- Fixed foot of a floor-mounted industrial arm; everything above turns on it. 600 a year.
- Datum: floor z = 0, on the turning axis.
- Floor: three 20 mm pins at 295 mm radius, at 60°, 180° and 300°, an M20 anchor 7.5° either side of each; 750 mm square plate.
- Gearbox output on top: face at z = 435, 240 mm register, nine M16 on a 170 mm circle, tightened from below. They sit in threes, 25° apart, about 30°, 150° and 270°; a 10 mm dowel is on the same circle at 330°.
- A stop ring, 20 thick with a 265.6 mm bore, turns at z = 409 to 429. Its 20 mm stop pin lies radially at 180°, z = 420, and takes 48.6 kN.
- Sheet covers stand round a 265 mm radius and screw on at z = 44.
- A connection box stands behind, on four M6 at x = 283 and 310, y = ±100.
- A 22 mm post for zeroing the turning axis stands at x = 308, y = −130, on a seat at z = 31; its 16 mm shank is pressed into the foot. An M5 earth screw goes in at x = 218, y = −70.
- Cables loop outside 190 mm radius, above z = 100.
- Peak tilt 9,800 Nm, twist 6,850 Nm. Dust and splashes.

The load is tilt, and what matters is stiffness, so this is a hollow cone in ductile iron, sand cast, with its seats milled. The cone narrows from 165 mm radius near the foot to 140 mm under the stop ring, which leaves the cables their room. With 20 mm walls, the section just under the top is about 282/242 mm and sees 9,800 Nm / 1.0 × 10⁶ mm³ ≈ 10 MPa.

The inside is open to the floor and widens downward, so the core is simple and a long key reaches the nine M16. The top plate is 32 mm thick under their heads. A ledge at z = 409 carries the stop ring, with a groove above it for a circlip. The pin's socket is 29 mm deep.

The foot is 32 mm thick and reaches out to 322 mm radius at its three lobes, where the anchors are. A straight tongue behind carries the connection box.

The part in CadQuery (millimetres):

```python
"""Base frame."""

import math
import cadquery as cq

SEAT_FIT = 0.02  # the seats of the dowel and the stop pin are this much under size
DRAFT = 1.2
PITCH = {3: 0.5, 4: 0.7, 5: 0.8, 6: 1, 8: 1.25, 10: 1.5, 12: 1.75, 14: 1.5, 16: 2, 30: 1.5, 32: 1.5}
TAP_DRILL = {3: 2.5, 4: 3.3, 5: 4.2, 6: 5, 8: 6.8, 10: 8.5, 12: 10.2, 14: 12.5, 16: 14, 32: 30.5}
CLEAR = {4: 4.5, 5: 5.5, 6: 6.6, 8: 9, 10: 11, 12: 13.5, 16: 17.5}
COUNTERBORE = {5: 9.5, 6: 11, 8: 15, 10: 18, 12: 20, 16: 26}
DOWELS = {6: (16, 9.5), 10: (24, 12)}  # ISO 2338: length, and how much of it is pressed in
CLAMP_HOLE = 9  # the castings are screwed to the machine table through these
CIRCLIPS = {35: (33, 1.5, 1.6, 3.9, 5.6), 50: (47, 2, 2.15, 5.1, 6.9), 265: (261, 2, 2.15, 6, 6)}  # DIN 471, and a light one for 265: groove diameter, thickness, groove width, height of ring and lugs
LARGE = {"face": 85, "carrier": 240, "out_pcd": 170, "out_screw": 16, "out_step": 25, "dowel": 10}  # the gearbox on top
CARRIER_GRIP = 32
CARRIER_PILOT = 12
FOOT_T, FOOT_R, LOBE_R, LOBE_HALF, LOBES = 32, 285, 322, 17, (60, 180, 300)
ANCHOR_R, ANCHOR_STEP, ANCHOR_D, PIN_D, POCKET_Z, POCKET_W, POCKET_HALF = 295, 7.5, 22, 20, 26, 40, 8.5
TONGUE_X, TONGUE_HALF = 325, 148
PEDESTAL_FOOT_R, PEDESTAL_TOP_R, PEDESTAL_WALL = 165, 138, 20
A1_SEAT_Z = 520
BASE_FACE_Z = A1_SEAT_Z - LARGE["face"]
DRUM_R = 265
DRUM_RING_H = 22
DRUM_SCREW_Z = 44
DRUM_BACK = 80
SHELL_SPAN = 140
BOX_SCREWS = [(x, y) for x in (283, 310) for y in (-100, 100)]
BASE_EARTH = (218, -70)
GAUGE_AT = (308, -130)
POST_D = 22
POST_FOOT = (16, 24)
DRAG_SEAT_D = 265
DRAG_Z = 409
DRAG_T = 20
DRAG_D = 390
DRAG_PIN = (20, 45)
DRAG_SLOT_R = 150
DRAG_CLIP_Z = DRAG_Z + DRAG_T + 0.4  # a light circlip keeps the drag ring down on its ledge; its gap lies over the pin


def polar(r, angle):
    return r * math.cos(math.radians(angle)), r * math.sin(math.radians(angle))


def spun(section):
    """A half section revolved about z."""
    return cq.Workplane("XZ").polyline(section).close().revolve(360, (0, 0, 0), (0, 1, 0))


def ring(bore, d, z0, z1):
    return spun([(bore / 2, z0), (d / 2, z0), (d / 2, z1), (bore / 2, z1)])


def holes(places, z, d, depth):
    """What is drilled away from z on, upwards or (negative depth) downwards."""
    return cq.Workplane("XY", origin=(0, 0, z)).pushPoints(places).circle(d / 2).extrude(depth)


def circle(pcd, angles):
    """Points of a bolt circle."""
    return [polar(pcd / 2, a) for a in angles]


def carrier_angles(reducer):
    """Three groups of three screws."""
    return [90 + group + k * reducer["out_step"] for group in (0, 120, 240) for k in (-1, 0, 1)]


CORNERS = range(45, 360, 90)


def clip_groove(d, z):
    return ring(CIRCLIPS[d][0], d + 2, z, z + CIRCLIPS[d][2])


def base_skin():
    top = BASE_FACE_Z + CARRIER_PILOT
    outline = cq.Workplane("XY").moveTo(*polar(LOBE_R, LOBES[0] - LOBE_HALF))
    for a in LOBES:
        outline = (
            outline.threePointArc(polar(LOBE_R, a), polar(LOBE_R, a + LOBE_HALF))
            .threePointArc(polar(FOOT_R, a + 60), polar(LOBE_R, a + 120 - LOBE_HALF))
        )
    foot = (
        cq.Sketch()
        .face(outline.close().val())
        .push([(TONGUE_X / 2, 0)])
        .rect(TONGUE_X, 2 * TONGUE_HALF)
        .reset()
        .clean()
        .vertices(">X")
        .fillet(15)
        .reset()
    )
    ring_top = FOOT_T + DRUM_RING_H
    return (
        cq.Workplane("XY")
        .placeSketch(foot)
        .extrude(FOOT_T, taper=DRAFT)
        .faces(">Z")
        .edges()
        .fillet(3)
        .union(spun([(DRUM_R - 17, 20), (DRUM_R, 20), (DRUM_R, ring_top), (DRUM_R - 15, ring_top)]))  # the drum stands round this ring
        .union(spun([(0, 20), (PEDESTAL_FOOT_R + 16, 20), (PEDESTAL_FOOT_R + 15, FOOT_T), (PEDESTAL_FOOT_R, FOOT_T + 18), (PEDESTAL_TOP_R, BASE_FACE_Z), (PEDESTAL_TOP_R - 0.5, top), (0, top)]))
    )


def base_room():
    ceiling, r0, r1 = BASE_FACE_Z - CARRIER_GRIP - 2, PEDESTAL_FOOT_R - PEDESTAL_WALL, PEDESTAL_TOP_R - PEDESTAL_WALL
    carrier_r = LARGE["carrier"] / 2
    inside = spun([(0, -40), (r0 + 2, -40), (r0 + 4, 0), (r1 + 3, ceiling - 10), (r1 - 7, ceiling), (0, ceiling)])
    recess = spun([(0, BASE_FACE_Z - 3), (52, BASE_FACE_Z - 3), (52.3, BASE_FACE_Z), (carrier_r - 1, BASE_FACE_Z), (carrier_r, BASE_FACE_Z + 20), (0, BASE_FACE_Z + 20)])
    return inside, recess


def carrier_seat():
    """The bore for the carrier, with a lead-in at the mouth."""
    r, top = LARGE["carrier"] / 2, BASE_FACE_Z + CARRIER_PILOT
    return spun([(0, top + 10), (r + 1, top + 10), (r + 1, top), (r, top - 1), (r, BASE_FACE_Z), (0, BASE_FACE_Z)])


def pocket(a):
    """The curved pocket for the anchor bolts of one lobe."""
    inner, outer = ANCHOR_R - POCKET_W / 2, ANCHOR_R + POCKET_W / 2
    return (
        cq.Workplane("XY", origin=(0, 0, POCKET_Z))
        .moveTo(*polar(outer, a - POCKET_HALF))
        .threePointArc(polar(outer, a), polar(outer, a + POCKET_HALF))
        .tangentArcPoint(polar(inner, a + POCKET_HALF), relative=False)
        .threePointArc(polar(inner, a), polar(inner, a - POCKET_HALF))
        .tangentArcPoint(polar(outer, a - POCKET_HALF), relative=False)
        .close()
        .extrude(10)
    )


def drum_screw(a):
    """A radial hole through the ring under the drum."""
    plane = cq.Plane((*polar(DRUM_R, a), DRUM_SCREW_Z), (0, 0, 1), (*polar(1, a), 0))
    return cq.Workplane(plane).workplane(offset=1).circle(6 / 2).extrude(-20)


SHELL_ANGLES, SHELL_SCREWS, BACK_SCREWS = [s * (DRUM_BACK + SHELL_SPAN) / 2 for s in (1, -1)], (-45, 45), (-25, 25)
DRUM_SCREWS = [*BACK_SCREWS, *(middle + a for middle in SHELL_ANGLES for a in SHELL_SCREWS)]
POST_SEAT = FOOT_T - 1

part = base_skin()
for room in base_room():
    part = part.cut(room)
part = (
    part.cut(carrier_seat())
    .cut(ring(DRAG_SEAT_D, DRAG_D, DRAG_Z, A1_SEAT_Z))
    .cut(clip_groove(DRAG_SEAT_D, DRAG_CLIP_Z))
)
for a in LOBES:
    part = part.cut(pocket(a))

part = part.cut(holes(circle(70, CORNERS), BASE_FACE_Z - 3, CLAMP_HOLE, -(CARRIER_GRIP + 2)))

# six M20 anchor bolts
anchors = circle(2 * ANCHOR_R, [a + k * ANCHOR_STEP for a in LOBES for k in (-1, 1)])
part = part.cut(holes(anchors, POCKET_Z, ANCHOR_D, -(POCKET_Z + 2)))
part = part.cut(holes(circle(2 * ANCHOR_R, LOBES), POCKET_Z, PIN_D, -(POCKET_Z + 2)))

# Spot-faced holes and the dowel hole of the hub on a main reducer's carrier; the gearbox hangs head down
heads = circle(LARGE["out_pcd"], [-a for a in carrier_angles(LARGE)])
heads_z = BASE_FACE_Z - CARRIER_GRIP - 4
part = (
    part.cut(holes(heads, heads_z, COUNTERBORE[LARGE["out_screw"]], 4))
    .cut(holes(heads, heads_z, CLEAR[LARGE["out_screw"]], CARRIER_GRIP + 6))
    .cut(holes(circle(LARGE["out_pcd"], [-30]), BASE_FACE_Z, LARGE["dowel"] - SEAT_FIT, -(DOWELS[LARGE["dowel"]][1] + 0.5)))
)

part = part.cut(holes(BOX_SCREWS, 0, COUNTERBORE[6], 10)).cut(holes(BOX_SCREWS, 0, CLEAR[6], FOOT_T + 2))
for a in DRUM_SCREWS:
    part = part.cut(drum_screw(a))
part = part.cut(holes([BASE_EARTH], FOOT_T, 5, -10)).cut(holes([BASE_EARTH], FOOT_T, TAP_DRILL[5], -(10 + 3 * PITCH[5])))
part = part.cut(holes([GAUGE_AT], FOOT_T + 1, POST_D + 2, POST_SEAT - FOOT_T - 1)).cut(holes([GAUGE_AT], POST_SEAT, POST_FOOT[0], -(POST_SEAT + 2)))

drag_pin_r = DRAG_SLOT_R - 1 - DRAG_PIN[1]
part = part.cut(
    cq.Workplane("YZ", origin=(-DRAG_SEAT_D / 2 - 1, 0, DRAG_Z + 1 + DRAG_T / 2))
    .circle((DRAG_PIN[0] - SEAT_FIT) / 2)
    .extrude(DRAG_SEAT_D / 2 + 1 - drag_pin_r + 0.5)
)

result = part
```
